Your part links a cylinder rod to a swinging bracket. Measure from the rod's end face.

The rod offers a female M10 thread, 16.5 mm deep, in a face 19 mm across. The hinge pin crosses the rod axis at 37 mm. It runs in two flanged bushes 8 × 10 × 5.5, flange 15 × 1 mm, with a bend of up to R1 under the flange. They are pressed in from both sides.

The bracket straddles the joint with a slot 12.2 mm wide. Its cheeks reach 15 mm either side of the pin, and it should swing through at least 220° with the rod out. When the rod retracts, the part enters a 33 mm hole to a depth of about 6 mm from the hole's front edge.

Push 1,963 N, pull 1,649 N, no lubrication. 600 pieces a year.

Everything but the tongue is round, so I turn a 30 mm blank with a ball end and its M10 stud in one piece, then mill two sides away. Free-cutting 303 stainless suits that.

The 30 mm shank clears the 33 mm hole by 1.5 mm all round. It is 13 mm long, and beyond it the tongue is 10 mm thick: two 1 mm flanges and 0.2 mm of play fill the 12.2 mm slot. The end is rounded at 15 mm about the pin. The bracket's cheeks meet the shank's shoulder after about 235° of swing.

The eye is reamed to 10 mm. Its mouths are countersunk 1 mm, so that the bend under each flange is free and the flange lies flat.

The stud is 14 mm long, with a relief 7.8 mm across at its root so that the shank seats on the rod's face. There the pull makes 1,649/47.8 = 35 MPa.

The part in CadQuery (millimetres):

```python
"""Knuckle. A turned blank with a ball end, milled to a tongue."""

import cadquery as cq

LEAD = 0.5  # lead-in chamfers
ROD_TAP = 10
KNUCKLE_D, SHANK_L, TONGUE_T, KNUCKLE_REACH = 30, 13, 10, 37
KNUCKLE_STUD_L, RELIEF_D, RELIEF_W = 14, 7.8, 2.5  # M10
EYE_D = 10
EYE_BEND_R = 1  # the bend under a bush's flange, at its largest; the eye is countersunk as deep, so that the flange lies flat

r = KNUCKLE_D / 2
blank = (
    cq.Workplane("XZ")
    .moveTo(0, -KNUCKLE_STUD_L)
    .lineTo(ROD_TAP / 2 - 2 * LEAD, -KNUCKLE_STUD_L)
    .lineTo(ROD_TAP / 2, -KNUCKLE_STUD_L + 2 * LEAD)
    .lineTo(ROD_TAP / 2, -RELIEF_W)
    .lineTo(RELIEF_D / 2, -RELIEF_W)
    .lineTo(RELIEF_D / 2, 0)
    .lineTo(r - LEAD, 0)
    .lineTo(r, LEAD)
    .lineTo(r, KNUCKLE_REACH)
    .tangentArcPoint((0, KNUCKLE_REACH + r), relative=False)
    .close()
    .revolve(360, (0, 0, 0), (0, 1, 0))
)

cheeks = (
    cq.Workplane("XY", origin=(0, 0, SHANK_L))
    .pushPoints([(0, way * (TONGUE_T + KNUCKLE_D) / 2) for way in (1, -1)])
    .rect(2 * KNUCKLE_D, KNUCKLE_D)
    .extrude(KNUCKLE_REACH + r)
)

# the eye, countersunk from both sides of the tongue
eye = (
    cq.Workplane("XY", origin=(0, 0, KNUCKLE_REACH))
    .polyline([
        (0, -TONGUE_T / 2),
        (EYE_D / 2 + EYE_BEND_R, -TONGUE_T / 2),
        (EYE_D / 2, -TONGUE_T / 2 + EYE_BEND_R),
        (EYE_D / 2, TONGUE_T / 2 - EYE_BEND_R),
        (EYE_D / 2 + EYE_BEND_R, TONGUE_T / 2),
        (0, TONGUE_T / 2),
    ])
    .close()
    .revolve(360, (0, 0, 0), (0, 1, 0))
)

result = blank.cut(cheeks).cut(eye)
```
